A 2 mm steel lid closes a tank on a sponge seal but is latched only at its middle, so its front corners would lift. This part, under the lid's front, holds them down against a seal that pushes back with about 0.2 N/mm. Measure rearward from the lid's front edge, and down from its underside.

The tank's top begins 11 mm back. Over 35 mm each side of centre a keeper runs forward to 3 mm ahead of the edge; there the lid has a tongue, 80 mm to each side, that covers the part. The latch turns about an axis 28 mm ahead. Its cam is 3 mm thick, lies 10.3 mm down, and sweeps a 35 mm radius through a quarter turn. The body's sides are 550 mm apart, and the tank's wall limits depth to 35 mm. 300 a year, in wet air.

Depth gives stiffness, so I stand a strip on edge: S235, 3 mm thick and 30 deep, welded under the lid. Each half reaches 266 mm from the latch. Under 0.2 N/mm its tip gives 0.2 × 266⁴ / (8 × 210,000 × 6750) = 0.09 mm, next to nothing for a sponge.

Over most of its length the strip runs 2 to 5 mm behind the lid's edge, 6 mm clear of the tank's top. In the middle it would strike the keeper, so four shallow bends step it 13 mm forward, under the tongue.

There it stands between the latch's axis and the keeper, and the cam has to pass through it. A slot 74 mm long and 6 high lets it. At that distance the cam's tip sweeps about 31 mm to the side, and the slot gives 37. Laser cutting makes the slot in the flat, before bending.

The part in build123d (millimetres):

```python
"""Lid rib. x runs rearward from 1 mm ahead of the lid's front edge, y across from its middle, z up from its upper face, 2 mm above its underside."""

from build123d import *

ADD = Mode.ADD
CUT = Mode.SUBTRACT
SKIN_T = 2
LID_RIB = (3, 30)
LATCH_GRIP = 10.3


def figure(corners):
    """A sketch of straight sides; a third number rounds that corner."""
    with BuildSketch() as s:
        Polygon(*(c[:2] for c in corners), align=None)
        for c in corners:
            if len(c) > 2 and c[2] > 0:
                fillet(s.vertices().sort_by_distance((c[0], c[1], 0))[0], c[2])
    return s.sketch


def slot(length, width, at=(0, 0), angle=0):
    """A sketch of a slot with round ends."""
    with BuildSketch() as s:
        with Locations(at):
            SlotOverall(length, width, rotation=angle)
    return s.sketch


def pad(place, sketch, z0, z1, mode=ADD, taper=0):
    """Extrudes a sketch, or a list of corners, from z0 to z1 of that place."""
    sketch = figure(sketch) if isinstance(sketch, list) else sketch
    faces = [f if (f.normal_at().Z > 0) == (z1 > z0) else -f for f in sketch.faces()]
    extrude([place * Pos(0, 0, z0) * f for f in faces], abs(z1 - z0), taper=taper, mode=mode)


def prism(axis, a, b, sketch, mode=ADD):
    """Extrudes from a to b along x (a sketch in y, z), along y (in x, z) or along z (in x, y)."""
    plane, sign = {"x": (Plane.YZ, 1), "y": (Plane.XZ, -1), "z": (Plane.XY, 1)}[axis]
    pad(Location(plane), sketch, sign * a, sign * b, mode)


def beside(path, t):
    """The path that runs t to the left of this one."""
    points = [Vector(p[:2]) for p in path]
    ways = [(q - p).normalized() for p, q in zip(points, points[1:])]
    return [tuple(p + Vector(-u.Y - v.Y, u.X + v.X) * (t / (1 + u.dot(v))))[:2] for p, u, v in zip(points, [ways[0], *ways], [*ways, ways[-1]])]


def bent(axis, a, b, path, t, r=None):
    """Sheet of thickness t that lies to the left of a path, with bends of inside radius r."""
    r, points = r or t, [Vector(p) for p in path]
    turns = [0, *((q - p).cross(s - q).Z for p, q, s in zip(points, points[1:], points[2:])), 0]
    near = [(*p, turn and r + t * (turn > 0)) for p, turn in zip(path, turns)]
    far = [(*p, turn and r + t * (turn < 0)) for p, turn in zip(beside(path, t), turns)]
    prism(axis, a, b, near + far[::-1])


t, depth = LID_RIB
with BuildPart() as p:  # it steps forward round the latch's keeper, and the cam passes through it
    bent("z", -SKIN_T - depth, -SKIN_T, [(6, -266), (6, -79), (-7, -46), (-7, 46), (6, 79), (6, 266)], t)
    prism("x", -12, -5, slot(74, 6, (0, -SKIN_T - LATCH_GRIP - 1.5)), CUT)

result = p.part
```
